A robot's moving saddle finds its zero point when a small flag on it cuts the light in a fixed fork sensor. Design the flag. The datum is the saddle's underside (z = 0), with x and y from the middle of the table that it carries.

- Two M3 threads in the saddle, at (−41.5, −15.5) and (−41.5, −6.5).
- The fork's slot is horizontal, from z −23.3 to −17.3. Its mouth is at x −48.5 and its bottom at x −56.5.
- The light must be cut when a point at y −3 on the saddle reaches it, moving towards +y.
- A toothed belt runs beside the fork, between z −23.5 and −8.5. Its outer face comes out as far as x −43.4.
- Speed is up to 900 mm/s, with no load but its own mass.
- 400 a year.

The flag has to come down between the belt and the fork, then turn outward into the slot. A strip of 1 mm galvanised sheet, 16 mm wide with two bends, does that, and laser cutting and bending need no tool of their own.

The upright part stands at x −47. Its faces are 3.1 mm from the belt and 1 mm from the fork's mouth. The lower leg lies at z −20.3, the middle of the slot, with 2.5 mm free above and below. It reaches to x −55, so 6.5 mm of it is inside the fork and 1.5 mm remains to the bottom.

The rear edge is cut at y −3 and does the switching, so its place comes from the laser and not from a bend. Two screws 9 mm apart keep the flag from turning.

The part in CadQuery (millimetres):

```python
"""X home flag. Hangs under the saddle, outside the belt."""

import cadquery as cq

CLEAR = {3: 3.4, 4: 4.5, 5: 5.5, 6: 6.6, 8: 9}
X_FLAG_X, X_FLAG_Y, X_FLAG_DROP, X_FLAG_SCREWS = (-55, -47, -37.5), (-19, -3), 20.3, [(-41.5, -15.5), (-41.5, -6.5)]

tip, web, foot = X_FLAG_X
t, r = 1, 1  # sheet thickness and inside bend radius
left, right = web - t / 2, web + t / 2
top, bottom = -X_FLAG_DROP + t / 2, -X_FLAG_DROP - t / 2

flag = (
    cq.Workplane("XZ", origin=(0, X_FLAG_Y[1], 0))
    .polyline([
        (foot, 0), (left, 0), (left, top), (tip, top),
        (tip, bottom), (right, bottom), (right, -t), (foot, -t),
    ])
    .close()
    .extrude(X_FLAG_Y[1] - X_FLAG_Y[0])
)

# The two bends, inside and outside
y_mid = (X_FLAG_Y[0] + X_FLAG_Y[1]) / 2
for x, z, radius in [(right, -t, r), (left, 0, r + t), (left, top, r), (right, bottom, r + t)]:
    flag = flag.edges(cq.selectors.NearestToPointSelector((x, y_mid, z))).fillet(radius)

flag = flag.copyWorkplane(cq.Workplane("XY")).pushPoints(X_FLAG_SCREWS).hole(CLEAR[3], t)

result = flag
```
